This piece feeds water to the three suction valves of a plunger pump and holds them in the cylinder block. 600 a year.

Datum: the block's flat front face and the middle valve's axis.
- Valves at -85, 0 and +85 mm, in pockets 68 mm wide, open to the front. Each seat stands on this piece with a foot from 39 to 49 mm in diameter.
- Six M12 tapped holes, 21 mm deep: (±42.5, ±33) and (±135, 0).
- The supply pipe screws on from the front, with a G2 1/2 female thread.
- An M16 x 1.5 drain plug is needed at the bottom.
- The skid is 140 mm below the axis.

Supply is 250 L/min at up to 5 bar. On each stroke 35 bar acts over a pocket, two pockets at a time, and pushes the piece off. The lathe swings 400 mm.

The clamping load sets the flange, not the 5 bar inside. One pocket pushes with 3.5 MPa x 3,632 mm² = 12.7 kN. With the middle and an outer one loaded, the screws between them take about 6.6 kN each, or 78 MPa.

The flange is 21 mm thick, with the screw heads on spot-faces. Behind each valve a 12 mm floor with a 40 mm port supports the seat's foot. The flange follows the three pockets, with ears for the screws, which saves metal.

The branches have to curve from one inlet to three ports, so it is a cored sand casting in A356, with 6 mm walls in the branches and an epoxy coat against the water. The inlet bore is 60 mm: 4.17 L/s / 2,827 mm² = 1.5 m/s, slow enough for easy suction.

The G2 1/2 thread is on the centreline. The casting is 298 mm wide, so it swings in the lathe and the thread is turned. The drain boss is under the inlet.

CAD program (FreeCAD, mm):

```python
"""Suction manifold. When finished, the block's front face is at y = -455 and the middle valve's axis is the y axis."""

import math
import FreeCAD as App
import Part
from FreeCAD import Vector

DRAFT = 1
SIDES = (1, -1)
G212 = (75.184, 2.309)
PITCH = 85
BORES = (-PITCH, 0, PITCH)
DRAIN_TAP = (16, 1.5, 14)
SUCTION_U = 455
LOBE_R = 46
EAR_R = 14
FRONT_SCREWS = [(s * PITCH / 2, t * 33) for s in SIDES for t in SIDES] + [(135, 0), (-135, 0)]
M12_HOLE = 13
SPOT = 20
PORT = 40
INLET_U, INLET_FLANGE, INLET_SEAT, INLET_PIPE, INLET_BORE, INLET_WALL = 556.5, 476, 474.5, 76, 60, 6
INLET_OUT = [(80, 521), (80, 526), (72, 526), (72, 530.15), (G212[0], 530.15), (G212[0], INLET_U - 2), (71.2, INLET_U)]  # G2 1/2
BELLY_R, BELLY_WAIST, BELLY_DOME, INLET_DRAIN = 35, 21, (521, 245), (497, -43)

# The part is drawn with its inlet up along z, and laid down along -y at the end.


def rods(points, radius, u, depth):
    """Cylinders along z, one at each point."""
    return [Part.makeCylinder(radius, depth, Vector(x, y, u)) for x, y in points]


def slab(width, height, u, depth):
    """A box centred on the z axis."""
    return Part.makeBox(width, height, depth, Vector(-width / 2, -height / 2, u))


def top_face(shape):
    return max(shape.Faces, key=lambda face: face.CenterOfMass.z)


def turned(outside):
    """A round solid along z."""
    points = [Vector(d / 2, 0, z) for d, z in outside]
    start = Vector(0, 0, outside[0][1])
    end = Vector(0, 0, outside[-1][1])
    profile = Part.Face(Part.makePolygon([start, *points, end, start]))
    return profile.revolve(Vector(0, 0, 0), Vector(0, 0, 1), 360)


def link(a, ra, b, rb, u, depth):
    """Two circles on the x axis and the band between their common tangents."""
    side = math.copysign(1, b - a)
    c = (ra - rb) / abs(b - a)
    s = math.sqrt(1 - c**2)
    a1 = Vector(a + side * ra * c, ra * s, u)
    a2 = Vector(a + side * ra * c, -ra * s, u)
    b1 = Vector(b + side * rb * c, rb * s, u)
    b2 = Vector(b + side * rb * c, -rb * s, u)
    outline = Part.Wire([
        Part.Arc(a1, Vector(a - side * ra, 0, u), a2).toShape(),
        Part.LineSegment(a2, b2).toShape(),
        Part.Arc(b2, Vector(b + side * rb, 0, u), b1).toShape(),
        Part.LineSegment(b1, a1).toShape(),
    ])
    return Part.Face(outline).extrude(Vector(0, 0, depth))


def blended(block, depth, radius):
    """The block with the inside corners of its outline rounded."""
    outline = top_face(block.removeSplitter())
    rounded = outline.makeOffset2D(radius).makeOffset2D(-radius)
    return rounded.extrude(Vector(0, 0, -depth))


def envelope(x, u, half=200):
    """A box with draft on its end to both sides of y = 0."""
    end = u - half * math.tan(math.radians(DRAFT))
    points = [(0, u), (half, end), (half, 0), (-half, 0), (-half, end), (0, u)]
    profile = Part.Face(Part.makePolygon([Vector(-x, y, z) for y, z in points]))
    return profile.extrude(Vector(2 * x, 0, 0))


def suction_flange(u0, u1):
    depth = u1 - u0
    parts = rods([(0, 0)], LOBE_R, u0, depth)
    for x, _ in FRONT_SCREWS[4:]:
        parts.append(link(math.copysign(PITCH, x), LOBE_R, x, EAR_R, u0, depth))
    parts += rods(FRONT_SCREWS[:4], EAR_R, u0, depth)
    block = slab(2 * PITCH, 2 * FRONT_SCREWS[0][1], u0, depth).multiFuse(parts)
    return blended(block, depth, 6)


def belly(wall, start):
    """The two domed branches of the suction manifold; with a wall, the room in them."""
    apex, radius = BELLY_DOME
    depth = apex + 5 - start
    block = slab(2 * PITCH, 2 * (BELLY_WAIST - wall), start, depth).multiFuse(
        rods([(s * PITCH, 0) for s in SIDES], BELLY_R - wall, start, depth)
    )
    # The ball lies on its side, so that its poles and seam stay clear of the dome.
    centre = Vector(0, 0, apex - radius)
    ball = Part.makeSphere(radius - wall)
    ball.rotate(Vector(0, 0, 0), Vector(0, 1, 0), 90)
    ball.translate(centre)
    block = blended(block, depth, 14).common(ball)
    dome = next(face for face in block.Faces if isinstance(face.Surface, Part.Sphere))
    return block.makeFillet(9 - wall, dome.Edges)


def suction_body():
    inlet = turned([(INLET_PIPE + 6, INLET_FLANGE - 2), (INLET_PIPE, INLET_FLANGE + 3), (INLET_PIPE, INLET_OUT[0][1] - 2), *INLET_OUT])
    drain = Part.makeCone(14.5, 13, -INLET_DRAIN[1], Vector(0, 0, INLET_DRAIN[0]), Vector(0, -1, 0))
    flange = suction_flange(SUCTION_U, INLET_FLANGE + 0.2)
    flange = flange.makeFillet(2.5, top_face(flange).Edges)
    return (
        flange.common(envelope(200, INLET_FLANGE))
        .fuse(belly(0, SUCTION_U + 5))
        .fuse(inlet)
        .fuse(drain)
        .removeSplitter()
    )


def suction_room():
    """The water's passages: the branches, the inlet bore and the three ports."""
    bore = rods([(0, 0)], INLET_BORE / 2, SUCTION_U + 12, INLET_U - SUCTION_U - 12)
    ports = rods([(x, 0) for x in BORES], PORT / 2, SUCTION_U, 14)
    return belly(INLET_WALL, SUCTION_U + 12).multiFuse(bore + ports).removeSplitter()


screw_holes = rods(FRONT_SCREWS, M12_HOLE / 2, SUCTION_U, INLET_SEAT - SUCTION_U)
spots = rods(FRONT_SCREWS, SPOT / 2, INLET_SEAT, INLET_FLANGE + 5 - INLET_SEAT)
drain_hole = Part.makeCylinder(DRAIN_TAP[0] / 2, 25, Vector(0, INLET_DRAIN[1], INLET_DRAIN[0]), Vector(0, 1, 0))

manifold = suction_body().cut(suction_room())
for tool in [*screw_holes, *spots, drain_hole]:
    manifold = manifold.cut(tool)

result = manifold.removeSplitter().rotated(Vector(0, 0, 0), Vector(1, 0, 0), 90)
Part.show(result)
```
